Design the fixed part of a locking valve handle. Heights are from the pipe's axis; angles are about the stem, with 90° along the pipe.

It stands on a body 20 mm thick along the pipe, with a top flat at 37.5, and must not turn on it. Inside turns a hub 24.9 mm across, up to height 72. Through the hub at 62.5 runs a 9.94 mm rod, which points to 90° when open and 0° when shut. This part stops it at both ends.

The rod's opposite end has a 5 mm tip, parallel from 12.25 to 14.25 mm off the stem's axis and ending at 16. It must lock at every 30° and draws back 4.5 mm to swing. An M5 set screw goes into the hub at height 47, at 225°, after assembly.

A hand may push the rod with 13 N m. Lift-off must be prevented without extra fasteners. Indoor air; 1,500 a year.

A tube does most of this: 31 mm outside and 25 mm bore, turned from 304 bar. Its 3 mm wall gives the tip's parallel land full bearing in 5.2 mm holes, drilled at 270, 240, 210 and 180°.

A 20.15 mm slot across the foot leaves two legs that reach 4 mm down the sides of the body and stop it from turning.

The milled cutaway lets the rod swing. Its end faces lie 5 mm off the rod's axis, 0.03 mm from the rod, so the tip faces its hole when the rod rests on a stop. Beyond 14.2 mm they fall away at 20°. The floor at 57.2 mm is 0.33 mm under the rod, which therefore holds the housing down. A 1 mm radius eases the stops' roots, estimated to yield at 17 N m; that needs a proof test.

An 8 mm hole passes the set screw and its key.

CAD program (build123d, mm):

```python
"""Housing. Stands on its legs' ends."""

from math import cos, radians, sin, tan
from build123d import *

PLATE_T = 10
EDGE = 0.5
FLAT_H = 37.5
HOUSING_D, HOUSING_BORE, LEG_END, HANDLE_TOP = 31, 25, 33.5, 72
SLOT_PLAY = 0.15
SLOT_W = 2 * PLATE_T + SLOT_PLAY
ROD_H, GUIDE_D = 62.5, 10
CUTAWAY_BACK = GUIDE_D / 2  # with the rod flat on a stop its tip faces an end hole; both stops alike
CUTAWAY_FLOOR, CUTAWAY_FILLET, STOP_END, STOP_RELIEF = 57.2, 1, 14.2, 20
SWING, LOCK_STEP, LOCK_HOLE_D = 90, 30, 5.2
LOCK_ANGLES = [270 - a for a in range(0, SWING + 1, LOCK_STEP)]
KEY_HOLE_D, SET_SCREW_H, SET_SCREW_ANGLE = 8, 47, 225
STOP_FLARE = (HOUSING_D, -CUTAWAY_BACK - (HOUSING_D - STOP_END) * tan(radians(STOP_RELIEF)))
STOPS = [STOP_FLARE[::-1], (-CUTAWAY_BACK, STOP_END), (-CUTAWAY_BACK, -CUTAWAY_BACK), (STOP_END, -CUTAWAY_BACK), STOP_FLARE]


def radial(angle, height):
    """A plane on the stem's axis that faces outward at this angle."""
    return Plane((0, 0, height), x_dir=(0, 0, 1), z_dir=(cos(radians(angle)), sin(radians(angle)), 0))


with BuildPart() as cutaway:
    with BuildSketch(Plane.XY.offset(CUTAWAY_FLOOR - LEG_END)):
        Polygon(*STOPS, (HOUSING_D, HOUSING_D), align=None)
    extrude(amount=HOUSING_D)
    fillet(cutaway.edges().group_by(Axis.Z)[0], CUTAWAY_FILLET)
with BuildPart() as housing:
    with BuildSketch():
        Circle(HOUSING_D / 2)
    extrude(amount=HANDLE_TOP - LEG_END)
    chamfer(housing.edges().filter_by(GeomType.CIRCLE), EDGE)
    Hole(HOUSING_BORE / 2)
    Box(2 * HOUSING_D, SLOT_W, 2 * (FLAT_H - LEG_END), mode=Mode.SUBTRACT)
    add(cutaway, mode=Mode.SUBTRACT)
    with BuildSketch(*[radial(a, ROD_H - LEG_END) for a in LOCK_ANGLES]):
        Circle(LOCK_HOLE_D / 2)
    with BuildSketch(radial(SET_SCREW_ANGLE, SET_SCREW_H - LEG_END)):
        Circle(KEY_HOLE_D / 2)
    extrude(amount=HOUSING_D, mode=Mode.SUBTRACT)

result = housing.part
```
